Surveyors' satellite receivers screw onto a standard 5/8 inch stud. This piece puts such a stud on top of a boat's tubular mast.

- Mast: aluminium tube, 22 mm outside, 18 mm bore, cut square.
- Receiver: 0.55 kg, with a 5/8 inch, 11 threads an inch socket 19 mm deep in a flat base. The base must seat fully, square to the mast.
- It is screwed on and off by hand on every outing.
- Load: 3 g sideways, 16 N about 30 mm above the receiver's seat.
- Rain and spray.
- One for each of 150 boats a year.

Turning gives thread, seat and plug on one axis, so the receiver stands square. I use 6061-T6, the same family as the mast, which avoids a galvanic couple in spray.

A 17.8 mm plug, 20 mm long, is bonded into the 18 mm bore; the 0.1 mm all round is for adhesive. Above it, a collar of the mast's own 22 mm diameter covers the tube's end and carries the receiver's base.

The stud rises 16 mm above the collar, so it can't bottom in the 19 mm socket. Its first 4 mm are relieved to 12.6 mm, below the thread's root, which lets the base screw down to the collar. That neck is the weakest section. With about 0.5 N m on a section modulus of 196 mm³, it sees under 3 MPa. A chamfer at the tip helps the thread to start by hand.

CAD program (CadQuery, mm):

```python
"""Mast stud."""

import cadquery as cq

GLUE_LINE = 0.2
MAST_D = 22
MAST_WALL = 2
STUD_THREAD = 15.875
STUD_L = 16
STUD_COLLAR = 9
STUD_PLUG = 20
STUD_RELIEF_D, STUD_RELIEF = 12.6, 4


def turned(*outline):
    """A solid of revolution about z, from its half section as (diameter, z)."""
    return (
        cq.Workplane("XZ")
        .polyline([(d / 2, z) for d, z in outline])
        .close()
        .revolve(360, (0, 0), (0, 1))
    )


STUD_PLUG_D = MAST_D - 2 * MAST_WALL - GLUE_LINE

top = STUD_COLLAR + STUD_L

result = turned(
    (0, -STUD_PLUG),
    (STUD_PLUG_D - 2, -STUD_PLUG),
    (STUD_PLUG_D, 1 - STUD_PLUG),
    (STUD_PLUG_D, 0),
    (MAST_D, 0),
    (MAST_D, STUD_COLLAR),
    (STUD_RELIEF_D, STUD_COLLAR),
    (STUD_RELIEF_D, STUD_COLLAR + STUD_RELIEF),
    (STUD_THREAD, STUD_COLLAR + STUD_RELIEF),
    (STUD_THREAD, top - 1.5),
    (STUD_THREAD - 3, top),
    (0, top),
)
```
